Design the lower end of a robot's upper arm, which joins a tube to the shoulder casting. We build 500 arms a year, and a fitter must be able to part the casting joint on site.

z = 0 is the seam, and the tube lies toward +z. The casting is 196 mm across there, but its skirt is turned down to 193 mm for a stretched rubber band, which covers the screws and dowels and needs a shoulder at the seam to keep it on. Its skirt has a 171 mm bore, 18 mm deep. Through the skirt, at z −9.25, come 24 radial M6 screws (from 7.5°, every 15°) and four 8 mm dowels at 0, 90, 180 and 270°. The seam must keep dust out.

The tube is 6061, 140 × 5 mm, and starts at z 46. Its end is bored to 131.5 mm for 46 mm, with four 6.6 mm holes at z 68.5, at 45° and every 90°. This joint is permanent.

An 8 mm hose and a 9 mm wire bundle pass through a grommet made for a 36 mm hole in 4 mm metal. Loads: 1,600 N m, as bending or as torsion.

Everything here is round about one axis, so the part is turned from 6061-T6, the tube's own alloy.

Toward the casting is a 170.9 mm spigot, 18 mm long, with 9 mm of wall for the M6 threads. The dowel holes are reamed 0.03 mm under size, so the dowels sit tight until a fitter draws them. An O-ring in a groove seals the mouth of the seam. The screw and dowel holes lie behind it; there the rubber band, and threadlocker on the screws, keep the dust out. From 196 mm the outside flares down to 143 mm at the tube, 1.5 mm proud of it all round.

Toward the tube is a plug of 131.3 mm, which leaves 0.1 mm all round for adhesive, over 45 mm. Bending asks 1,600 N m / (π × 65.65² × 45) = 2.6 MPa of shear in the bond. Its 8 mm wall gives 90,000 mm³, so the metal sees 18 MPa. Four blind holes take 6 mm pins through the tube. They are no second hold for the full load should the bond age: torsion puts 1,600 N m / (4 × 0.06565 m) = 6,100 N on each, and 6,100 / (6 × 3.75) = 271 MPa on the plug on average. A pin held only 3.75 mm deep also tilts, which brings about four times that to the mouth of its hole, where 6061-T6 yields at 276. So the bond must carry the load by itself, and an arm whose tube has shifted on its plug must be taken out of use.

A 4 mm web with a 36 mm hole carries the grommet.

The part in CadQuery (millimetres):

```python
"""Arm root. The upper arm's flared lower end; z = 0 is its seam with the shoulder housing."""

import cadquery as cq

mouth_d = 196  # the barrel at its open end
# seam
band = 18
bore = 171  # pilot of the gear case and of the output flange
seam_screws = (24, 6, 20)  # radial: count, thread, length
seam_dowel = (8, 20)  # radial, between the screws: diameter, length
web_hole = 36  # for the grommet in a tube's flange
flange_rim = 9
GAP = 0.5  # each side of a seam
CAST_SLIP = 0.1
PIN_PRESS = 0.03  # interference of a pin in its reamed hole
SEAM_DOWELS = 4
LEAD = 0.5  # lead-in chamfer
O_GROOVE = (2, 1.2)
SPIGOT_GROOVE = -3.4

UPPER_D = 140
UPPER_WALL = 5
ROOT_H = 46
LAP = 45
TUBE_BOND = 0.2
TUBE_BORING, PLUG_WALL = 1.5, 8  # bored out of each end of a tube, on the diameter; the plug that is bonded there
END_WEB = 4
TUBE_PINS, TUBE_PIN = 4, (6, 8)  # pressed to the floor of the plug's holes; the adhesive fills their play in the tube
PIN_HOLE = TUBE_PIN[1] + 0.1  # from the tube's skin


def drilled(across, z, count, start, d, depth):
    """Radial drills, from a diameter inward."""
    drill = cq.Solid.makeCylinder(d / 2, depth, cq.Vector(0, 0, 0), cq.Vector(-1, 0, 0))
    return (
        cq.Workplane("XY", origin=(0, 0, z))
        .polarArray(across / 2, start, 360, count)
        .eachpoint(lambda loc: drill.moved(loc), True)
    )


plug = UPPER_D - 2 * UPPER_WALL + TUBE_BORING - TUBE_BOND
inner_r = bore / 2 - flange_rim
spigot_r = (bore - CAST_SLIP) / 2
plug_r = plug / 2

# the half section, through (radius, z) corners
root = (
    cq.Workplane("XZ")
    .polyline([
        (inner_r, -band),
        (spigot_r - LEAD, -band),
        (spigot_r, -band + LEAD),
        (spigot_r, 0),
        (mouth_d / 2, 0),
        (mouth_d / 2, 20),
        (UPPER_D / 2 + 11, 24),
        (UPPER_D / 2 + 1.5, ROOT_H),
        (plug_r, ROOT_H),
        (plug_r, ROOT_H + LAP - 1),
        (plug_r - 1, ROOT_H + LAP),
        (plug_r - PLUG_WALL, ROOT_H + LAP),
        (plug_r - PLUG_WALL, 10 + END_WEB),
        (web_hole / 2, 10 + END_WEB),
        (web_hole / 2, 10),
        (inner_r - 4, 10),
        (inner_r, 6),
    ])
    .close()
    .revolve(360, (0, 0, 0), (0, 1, 0))
)
root = root.edges(cq.selectors.NearestToPointSelector((0, 0, 20))).fillet(6)
root = root.edges(cq.selectors.NearestToPointSelector((0, 0, 24))).fillet(14)

# the O-ring's groove, and the radial threads and dowel holes of a flange that a skirt goes over
o_groove = (
    cq.Workplane("XY", origin=(0, 0, SPIGOT_GROOVE))
    .circle(bore / 2)
    .circle(bore / 2 - O_GROOVE[1])
    .extrude(O_GROOVE[0])
)
z_seam = -(band + GAP) / 2
root = (
    root.cut(o_groove)
    .cut(drilled(bore, z_seam, seam_screws[0], 180 / seam_screws[0], seam_screws[1], flange_rim + 1))
    .cut(drilled(bore, z_seam, SEAM_DOWELS, 0, seam_dowel[0] - PIN_PRESS, flange_rim + 2))
    .cut(drilled(UPPER_D, ROOT_H + LAP / 2, TUBE_PINS, 180 / TUBE_PINS, TUBE_PIN[0] - PIN_PRESS, PIN_HOLE))
)

result = root
```
